At the free end of the beam, this plate supports the ball screw's tail and stops the carriage. Datum is the beam's back face, y = 0, on its centre line.

The beam's end offers four M5 threads at x ±10 and ±30, y 10, and two 3 mm dowels at x ±34, y 3.5, 3 mm proud. The dowels guide; the screw itself must be able to centre the plate within 0.2 mm. The tail runs at y 43 in a flanged bearing 19 mm outside and 6 mm wide, its 22 mm flange toward the carriage. The screw is held at its other end, so the bearing has to slide as 402 mm of aluminium and steel warm differently.

A runaway carriage strikes the plate with 1 kN at about the screw's height. An adapter longer than the carriage passes at y 59. Dry indoor use; 300 a year.

No thrust comes from the screw, so the seat is a plain 19 mm bore right through, with a lead-in on the inner side. The bearing slides in it: for 10 K the beam outgrows the screw by 402 × 11.5 × 10⁻⁶ × 10 = 0.05 mm.

The carriage's blow is the main load. With 10 mm of thickness and the beam's full 80 mm of width, 1 kN at 33 mm above the screws meets 42 mm of full section beside the counterbores: 33,000 / 700 = 47 MPa, far below the yield of 6061-T6.

The top ends at y 58, 1 mm under the adapter. The M5 heads are sunk from outside, and 3.4 mm dowel holes let the screw centre the plate before it is tightened. It is milled from plate in two set-ups; bore and dowel holes are cut in the same one, so that their distance stays well within that play.

The part in build123d (millimetres):

```python
"""Wide tail plate."""

from build123d import *

CLEARANCE = {2.5: 2.7, 3: 3.4, 4: 4.5, 5: 5.5}
COUNTERBORE = {2.5: (5, 2.7), 3: (6, 3.2), 4: (7.5, 4.3), 5: (9.5, 5.5)}  # diameter, depth
LEAD_IN = 0.5
DOWEL_D = 3
DOWEL_OUT = 3
DOWEL_ROOM = 1
CENTRING_PLAY = 0.4  # end plates and support shift within it until they are centred on their ball screw
DOWEL_WAY_D = DOWEL_D + CENTRING_PLAY
WIDE_W = 80
WIDE_AXIS = 43
WIDE_PORTS = [(-30, 10), (-10, 10), (10, 10), (30, 10)]
WIDE_DOWELS = [(-34, 3.5), (34, 3.5)]
TAIL_BEARING = (8, 19, 6, 11.5)  # F698ZZ: bore, outside, width, inner ring
TAIL_SEAT_D = TAIL_BEARING[1]
WIDE_PLATE_T = 10
TAIL_ABOVE_AXIS = 15
WIDE_TAIL_H = WIDE_AXIS + TAIL_ABOVE_AXIS
TAIL_PLATE_R = 0.5
ON_BASE = (Align.CENTER, Align.MIN)
DOWNWARD = (Align.CENTER, Align.CENTER, Align.MAX)


def facing(normal, points):
    """Places on a face that looks along normal."""
    return [Location(Plane(point, z_dir=normal)) for point in points]


def counterbored_holes(places, size, depth=None):
    with Locations(*places):
        CounterBoreHole(CLEARANCE[size] / 2, COUNTERBORE[size][0] / 2, depth or COUNTERBORE[size][1])


def dowel_holes(places):
    with Locations(*places):
        Hole(DOWEL_WAY_D / 2, DOWEL_OUT + DOWEL_ROOM)


def seat(places, diameter, depth):
    """A bore with a lead-in."""
    with Locations(*places):
        Cylinder(diameter / 2, depth, align=DOWNWARD, mode=Mode.SUBTRACT)
        Cone(diameter / 2, diameter / 2 + LEAD_IN, LEAD_IN, align=DOWNWARD, mode=Mode.SUBTRACT)


def plate_outline(width, height, top_r, foot_r, foot=0):
    with BuildSketch() as outline:
        with Locations((0, foot)):
            Rectangle(width, height - foot, align=ON_BASE)
        fillet(outline.vertices().group_by(Axis.Y)[-1], top_r)
        fillet(outline.vertices().group_by(Axis.Y)[0], foot_r)
    return outline.sketch


with BuildPart() as part:
    extrude(plate_outline(WIDE_W, WIDE_TAIL_H, TAIL_PLATE_R, TAIL_PLATE_R), WIDE_PLATE_T)
    seat(facing((0, 0, -1), [(0, WIDE_AXIS, 0)]), TAIL_SEAT_D, WIDE_PLATE_T)  # F698 seat
    counterbored_holes([(x, y, WIDE_PLATE_T) for x, y in WIDE_PORTS], 5)
    dowel_holes(WIDE_DOWELS)

result = part.part
```
